Under the elbow of a robot arm are two openings: one for reaching the gear's screws, one left from casting. They need a lid that comes off for service.

Datum: the elbow's axis on the arm's flat underside, x toward the shoulder.
- Screw pocket: 72 mm across, at x = 0.
- Casting window: 50 mm across, at x = 84.
- M4 threads in the arm at (−41.5, 0), (119, 0) and (45, ±34).
- The underside ends in a round of 47.5 mm about the axis.
- No load but its own weight, at arm speeds up to 420°/s.
- In sight, indoors, dry.
- Yearly need: 600.

One lid over both openings is simpler than two, and it carries nothing, so 2 mm 5052 sheet is enough. Laser cutting needs no tool of its own, and the part stays flat.

The outline follows the arm round the elbow, and narrows toward the shoulder: a round of 46.5 mm radius about the elbow, one of 36 mm about x = 90, and two straight tangents. The large end stops 1 mm inside the arm's edge, so nothing overhangs. It laps the pocket by 10.5 mm; the small end reaches 17 mm past the window. Four 4.5 mm holes match the threads. The tightest, at x = −41.5, keeps 2.75 mm of metal to the edge, which is fair for a lid without load. Edges are tumbled, then the sheet is powder coated.

CAD program (OpenSCAD, mm):

```openscad
// Arm cover. The origin is on the shoulder's axis, so the elbow is at x = -425; z = 0 is the lid's outer face, and z = 2 lies against the arm.

$fn = 96;

ARM1 = 425;
CLEAR_M4 = 4.5;
SHEET = 2;
// the cover's two round ends
ARM_COVER_R = [46.5, 36];
ARM_COVER_X = [-ARM1, -335];
COVER_END_SCREW_X = [-466.5, -306];
COVER_SIDE_SCREW = [-380, 34];

ARM_COVER_SCREWS = [
    for (x = COVER_END_SCREW_X) [x, 0],
    for (side = [1, -1]) [COVER_SIDE_SCREW.x, side * COVER_SIDE_SCREW.y]
];


module holes(d, at) {
    for (p = at)
        translate(p)
            circle(d = d);
}


module cover() {
    linear_extrude(SHEET)
        difference() {
            hull()
                for (i = [0, 1])
                    translate([ARM_COVER_X[i], 0])
                        circle(ARM_COVER_R[i], $fn = 240);
            holes(CLEAR_M4, at = ARM_COVER_SCREWS);
        }
}


cover();
```
